- Front fuselage section of a vertical take-off observation drone. It covers the battery and joins the centre section.
- Datum: nose tip, x aft, z above ground.
- Centre section: butts at x = 330, where the hull is about 183 wide and 184 high. It has a 17 mm deep socket for the joint.
- Battery: 200 × 88 × 122, from x = 115 and z = 160. To come out it lifts 7, moves 35 forward, then goes straight up.
- Frames inside: 6 thick, centred at x = 232 and 330. The front one brings in up to 470 N at a hard landing.
- A landing-gear block, 76 wide with its top at z = 141, starts at x = 333.
- Fittings: an M10 air-speed probe at x = 205 and an M12 switch at x = 60, both low on the right.
- Rain and dust to IP54, a vented battery bay, 60 °C in the sun.
- 40 a year.

The battery's way out sets the opening. Moved 35 mm forward it spans x = 80 to 280, so a clear opening from 60 to 300 leaves 20 mm at each end.

At 40 a year a mould is hard to justify for a shell with this many details. I sinter it in PA12 with a 1.8 mm wall, and hatch seat, bosses and pads grow with it.

- A 3.8 mm deep rebate with a 6.8 mm wide ledge carries the hatch and its foam seal. Two bosses take threaded inserts.
- The rear spigot is 16 mm long and 1.8 mm thick, with 0.15 mm for glue. Its underside is notched 76.3 mm wide for the gear block.
- Probe and switch sit on flat pads 4 mm thick, because nuts cannot seat on a curved wall.
- A collar inside the nose's underside holds the vent's filter. Two 6.2 mm holes in the belly take porous drain inserts.

CAD program (FreeCAD, mm):

```python
"""Nose shell."""

import math
import FreeCAD as App
import Part
from FreeCAD import Vector

HULL_WALL = 1.8
BOND, GLUE_LINE = 0.2, 0.15  # room for glue: across a hole, and between a shell and what it covers
THICK_PLY = 6
BLOCK_PLY = 12
SLIDE = 0.3
LENGTH, THRUST_Z = 1260, 218
HULL = [  # x, half width, bottom, top
    (0, 0, 203, 203), (10, 25, 178, 231), (40, 48, 161, 260), (90, 67, 151, 284), (160, 81, 142, 301),
    (250, 90, 133, 310), (360, 92, 125, 312), (490, 88, 122, 307), (630, 79, 127, 298), (780, 64, 145, 286),
    (930, 48, 166, 270), (1090, 35, 184, 254), (LENGTH, 25, THRUST_Z - 25, THRUST_Z + 25)]
MAIN_FRAME_X = 330
LAP = 16  # nose and tail cone reach so far into the centre shell
FRONT_HATCH = dict(x=(54, 306), z=(240, 266), corners=(18, 6), screw=(294, 58))  # screw: x, angle round the hull
SEAM = 0.8
LIP = 6
LIP_THICK = 1.8
HATCH_BOSS = 4
GASKET_ROOM = 2
REBATE = HULL_WALL + GASKET_ROOM
PITOT, ARMING_SWITCH = (205, -25), (60, -35)  # x, angle round the hull; the switch is reached from ahead, clear of the rotors
SWITCH_D = 12
PITOT_D = 10
PAD_INSIDE = -3.5
PAD_OUTSIDE = 0.5
INLET_X = 92
INLET_SIZE = (34, 16)
INLET_DEPTH = 7.5
BELLY_DRAINS, DRAIN_PLUG = (224, 320, 509, 524, 892), (6, 2)  # at the foot of each bay, with a porous insert
BOW_TOP = 126
BOW_FLAT = 76
BOW_PAD = 3
GEAR_BLOCK_TOP = BOW_TOP + BOW_PAD + BLOCK_PLY


def lerp(ends, values, at):
    return values[0] + (values[1] - values[0]) * (at - ends[0]) / (ends[1] - ends[0])


HULL_CURVE = Part.BSplineCurve()
HULL_CURVE.interpolate(Points=[Vector(*row[1:]) for row in HULL], Parameters=[math.sqrt(row[0]) for row in HULL])


def oval_point(x, half, bottom, top, fullness, angle):
    c, s = math.cos(math.radians(angle)), math.sin(math.radians(angle))
    r = (abs(c) ** fullness + abs(s) ** fullness) ** (-1 / fullness)
    return Vector(x, half * r * c, (top + bottom) / 2 + (top - bottom) / 2 * r * s)


def hull_point(x, angle, inset=0):
    """On the hull, or inset inside it; the angle runs from the right side over the top. Nose and tail are round, the shoulders between them full."""
    size, next_size = (HULL_CURVE.value(math.sqrt(v)) for v in (x, x + 0.1))
    half, bottom, top = (v + way * inset * math.hypot(1, (w - v) / 0.1) for v, w, way in zip(size, next_size, (-1, 1, -1)))
    full = math.sin(math.pi / 2 * max(0, min(1, x / 160, (LENGTH - 30 - x) / 450))) ** 2
    return oval_point(x, half, bottom, top, 2 + full * (0.6 if angle % 360 < 180 else 0.3), angle)


def on_hull(x, angle):
    """A place on the hull, z outward and x aft."""
    point = hull_point(x, angle)
    aft, around = hull_point(x + 1, angle) - point, hull_point(x, angle + 0.5) - hull_point(x, angle - 0.5)
    outward = around.cross(aft)
    return App.Placement(point, App.Rotation(aft, outward.cross(aft), outward, "ZXY"))


INLET = on_hull(INLET_X, 270)


def hatch_screws(hatch):
    x, angle = hatch["screw"]
    return [on_hull(x, angle), on_hull(x, 180 - angle)]


def ring_through(points):
    curve = Part.BSplineCurve()
    curve.interpolate(Points=points, PeriodicFlag=True, Parameters=[float(k) for k in range(len(points) + 1)])
    return Part.Wire([curve.toShape()])


AROUND = [270 + 11.25 * k for k in range(32)]


def hull(start, end, inset=0):
    count = max(6, round((math.sqrt(end) - math.sqrt(start)) * 1.1))
    stations = [lerp((0, count), (math.sqrt(start), math.sqrt(end)), k) ** 2 for k in range(count + 1)]
    rings = [ring_through([hull_point(x, angle, inset) for angle in AROUND]) for x in stations]
    return Part.makeLoft(rings, True, False, False, 8)


def pegs(places, d, start, end):
    """Round stock along each place's z, from start to end."""
    peg = Part.makeCylinder(d / 2, end - start, Vector(0, 0, start))
    return [peg.transformed(place.toMatrix()) for place in places]


def blocks(places, size, start, end):
    block = Part.makeBox(size[0], size[1], end - start, Vector(-size[0] / 2, -size[1] / 2, start))
    return [block.transformed(place.toMatrix()) for place in places]


def inlet_prism(depth, grow=0):
    """The inlet's slot, long across the fuselage, to the depth on both sides of the hull."""
    r = INLET_SIZE[1] / 2 + grow
    h = (INLET_SIZE[0] - INLET_SIZE[1]) / 2
    a, b, c, d = Vector(r, -h, -depth), Vector(r, h, -depth), Vector(-r, h, -depth), Vector(-r, -h, -depth)
    outline = Part.Wire([
        Part.LineSegment(a, b).toShape(),
        Part.Arc(b, Vector(0, h + r, -depth), c).toShape(),
        Part.LineSegment(c, d).toShape(),
        Part.Arc(d, Vector(0, -h - r, -depth), a).toShape()])
    return Part.Face(outline).extrude(Vector(0, 0, 2 * depth)).transformed(INLET.toMatrix())


def hatch_outline(hatch, grow=0):
    """A hatch seen from the side, as a prism across the fuselage."""
    (front, rear), (low_front, low_rear) = hatch["x"], hatch["z"]
    corners = [(front - grow, low_front - grow), (rear + grow, low_rear - grow), (rear + grow, 340), (front - grow, 340)]
    side = Part.makePolygon([Vector(x, -120, z) for x, z in corners + corners[:1]])
    prism = Part.Face(side).extrude(Vector(0, 240, 0))
    for (x, z), radius in zip(corners, hatch["corners"]):
        edges = [e for e in prism.Edges if e.CenterOfMass.distanceToPoint(Vector(x, 0, z)) < 0.01]
        prism = prism.makeFillet(max(radius + grow, 1), edges)
    return prism


def hatch_lip(hatch, span):
    """Stock for the lip round a hatch's opening."""
    return hatch_outline(hatch, LIP).cut(hull(span[0] + 1, span[1] + 1, REBATE + LIP_THICK))


def hatch_opening(part, hatch, span):
    """Cuts the rebate and the opening, and adds the two bosses with their inserts' holes."""
    part = part.cut(hatch_outline(hatch, SEAM).cut(hull(span[0] + 2, span[1] + 2, REBATE)))
    part = part.cut(hatch_outline(hatch, -LIP))
    screws = hatch_screws(hatch)
    inboard = [place * App.Placement(Vector(8, 0, 0), App.Rotation()) for place in screws]
    part = part.fuse(blocks(inboard, (16, 8), -HATCH_BOSS - 4, -HATCH_BOSS - 0.5))
    part = part.fuse(pegs(screws, 9, -HATCH_BOSS - 8, -HATCH_BOSS))
    part = part.cut(pegs(screws, 11, -HATCH_BOSS, 5))
    return part.cut(pegs(screws, 4, -HATCH_BOSS - 9, 0))


NOSE_ROOM = (6, MAIN_FRAME_X - 6)
NOSE = (0.1, MAIN_FRAME_X)
FRONT_HATCH_SPAN = (30, MAIN_FRAME_X - 10)
FRONT_JOINT = MAIN_FRAME_X + LAP / 2
JOINT_SPIGOT = BOND + GLUE_LINE
JOINT_BORE = BOND + GLUE_LINE + HULL_WALL


def frame_outline(x, thickness, gap, at):
    """The hull's least section over the thickness, drawn across the fuselage at x = at."""
    faces = [[hull_point(x + side * thickness / 2, angle, HULL_WALL + gap) for angle in AROUND] for side in (-1, 1)]
    middle = (faces[0][0].z + faces[0][16].z) / 2
    points = [min(both, key=lambda p: math.hypot(p.y, p.z - middle)) for both in zip(*faces)]
    return Part.Face(ring_through([Vector(at, p.y, p.z) for p in points]))


def joint_prism(middle, inset, start, end):
    """A spigot or its socket: from x = start to end, with the hull's least section at the joint."""
    return frame_outline(middle, LAP, inset, start).extrude(Vector(end - start, 0, 0))


def gear_window(start):
    """The spigot's underside is open for the gear block, from the rear frame aft."""
    width = BOW_FLAT + 2 * GLUE_LINE
    return Part.makeBox(60, width, GEAR_BLOCK_TOP - (BOW_TOP - 10), Vector(start, -width / 2, BOW_TOP - 10))


def fitting(part, places, d):
    """A flat pad with a hole, for the switch or the air-speed probe."""
    part = part.fuse(pegs(places, d + 6, PAD_INSIDE, PAD_OUTSIDE))
    return part.cut(pegs(places, d + SLIDE, -8, 2))


def drains(span):
    return pegs([on_hull(x, 270) for x in BELLY_DRAINS if span[0] < x < span[1]], DRAIN_PLUG[0] + BOND, -3, 1)


def make_nose_shell():
    room = hull(*NOSE_ROOM, HULL_WALL)
    room = room.cut(hatch_lip(FRONT_HATCH, FRONT_HATCH_SPAN))
    room = room.cut(inlet_prism(INLET_DEPTH, 1.5))

    part = hull(*NOSE)
    part = part.fuse(joint_prism(FRONT_JOINT, JOINT_SPIGOT, MAIN_FRAME_X - 2, MAIN_FRAME_X + LAP))
    part = part.cut(room)
    part = part.cut(joint_prism(FRONT_JOINT, JOINT_BORE, NOSE_ROOM[1] - 1, MAIN_FRAME_X + LAP + 1))
    part = part.cut(gear_window(MAIN_FRAME_X + THICK_PLY / 2 - GLUE_LINE))
    part = hatch_opening(part, FRONT_HATCH, FRONT_HATCH_SPAN)
    part = fitting(part, [on_hull(*PITOT)], PITOT_D)
    part = fitting(part, [on_hull(*ARMING_SWITCH)], SWITCH_D)
    part = part.cut(inlet_prism(INLET_DEPTH + 1))
    part = part.cut(drains(NOSE))
    return part.removeSplitter()


result = make_nose_shell()
Part.show(result)
```
